A robot's swing motor stands beside the axis so that cables can pass up the middle. This gear takes the motor's torque to a hollow reducer. Heights are in mm from the face of the reducer's input.

- Reducer input: spigot Ø100, 4 high, with six M8 threads on Ø122.
- Motor pinion: module 2.5, 24 teeth, 150 from the axis, from −1 to 23 in height. The ratio wanted is 4:1.
- Ball bearing 6818 (90 × 115 × 13) steadies the gear; its place is 26 to 39.
- A fixed tube of Ø75 passes through the middle without touching.
- Peak torque at the gear is 121 Nm, at up to 960 rpm. It runs in grease, starting and reversing all day.
- Quantity: 400 a year.

At 4:1 the gear has 96 teeth of module 2.5. The peak load on them is 121/0.12 = 1,010 N. With a face of 22 mm the root stress is about 1,010/(22 × 2.5 × 0.44) = 42 MPa, so bending is no issue. Wear at 12 m/s is. I therefore choose 16MnCr5, hobbed, case-hardened and ground, with the flanks honed afterwards to take out what hardening has warped.

The blank is turned from a ring, because the middle is open anyway. Its 80 mm bore leaves 2.5 mm round the fixed tube. A recess of Ø100 × 5 centres the gear on the reducer's spigot, and six counterbored M8 holes sink the screw heads below the face.

Beyond the teeth, a Ø97 collar sets the bearing at 26 mm, and a Ø90 journal carries it. The pinion is wider by 1 mm at each side, so small errors in height don't shorten the contact.

CAD program (CadQuery, mm):

```python
"""Centre gear."""

import math
import cadquery as cq

# Hollow gear on the input of a hollow reducer; lengths are from the face that lies on that input.
MODULE = 2.5
TEETH = 96
FACE = 22
BORE = 80
RECESS = (100, 5)  # diameter, depth
COLLAR = 97
JOURNAL_FROM = 26
JOURNAL, WIDTH = 90, 13  # bearing 6818, runs in the grease of the gears
CIRCLE = 122
SCREW = 8
CLEARANCE = {8: 9}
SINK = {8: 14}
LEAD = 0.5
BACKLASH = 0.04


def polar(r, angle):
    return r * math.cos(math.radians(angle)), r * math.sin(math.radians(angle))


def evenly(count, first=0):
    return [first + 360 * k / count for k in range(count)]


def flank(module, teeth, radius, backlash):
    """Half the angle that a 20 degree involute tooth takes at that radius."""
    base, involute = module * teeth / 2 * math.cos(math.radians(20)), lambda a: math.tan(a) - a
    return math.degrees((math.pi * module / 2 - backlash) / (module * teeth) + involute(math.radians(20)) - involute(math.acos(min(base / radius, 1))))


def gear(module, teeth, face, backlash=BACKLASH):
    """Involute teeth, the first on +x."""
    root, tip = module * (teeth / 2 - 1.25), module * (teeth / 2 + 1)
    radii = [root + (tip - root) * k / 5 for k in range(6)]
    half = [flank(module, teeth, r, backlash * module) for r in radii]
    outline = cq.Workplane("XY").moveTo(*polar(root, -half[0]))
    for a in evenly(teeth):
        rising = [polar(r, a - h) for r, h in zip(radii, half)]
        falling = [polar(r, a + h) for r, h in zip(radii[::-1], half[::-1])]
        outline = (
            outline.spline(rising[1:], includeCurrent=True)
            .threePointArc(polar(tip, a), falling[0])
            .spline(falling[1:], includeCurrent=True)
            .threePointArc(polar(root, a + 180 / teeth), polar(root, a + 360 / teeth - half[0]))
        )
    return outline.close().extrude(face)


top = JOURNAL_FROM + WIDTH

# collar and bearing journal, with their edges broken
journal = (
    cq.Workplane("XZ")
    .polyline([
        (0, FACE),
        (COLLAR / 2, FACE),
        (COLLAR / 2, JOURNAL_FROM - LEAD),
        (COLLAR / 2 - LEAD, JOURNAL_FROM),
        (JOURNAL / 2, JOURNAL_FROM),
        (JOURNAL / 2, top - LEAD),
        (JOURNAL / 2 - LEAD, top),
        (0, top),
    ])
    .close()
    .revolve(360, (0, 0), (0, 1))
)

# recess and bore, with lead-ins at their mouths
hollow = (
    cq.Workplane("XZ")
    .polyline([
        (0, 0),
        (RECESS[0] / 2 + LEAD, 0),
        (RECESS[0] / 2, LEAD),
        (RECESS[0] / 2, RECESS[1]),
        (BORE / 2, RECESS[1]),
        (BORE / 2, top - LEAD),
        (BORE / 2 + LEAD, top),
        (0, top),
    ])
    .close()
    .revolve(360, (0, 0), (0, 1))
)

# clearance holes, counterbored for the screw heads
result = (
    gear(MODULE, TEETH, FACE)
    .union(journal)
    .cut(hollow)
    .copyWorkplane(cq.Workplane("XY", origin=(0, 0, FACE)))
    .polarArray(CIRCLE / 2, 0, 360, 6)
    .cboreHole(CLEARANCE[SCREW], SINK[SCREW], SCREW + 1)
)
```
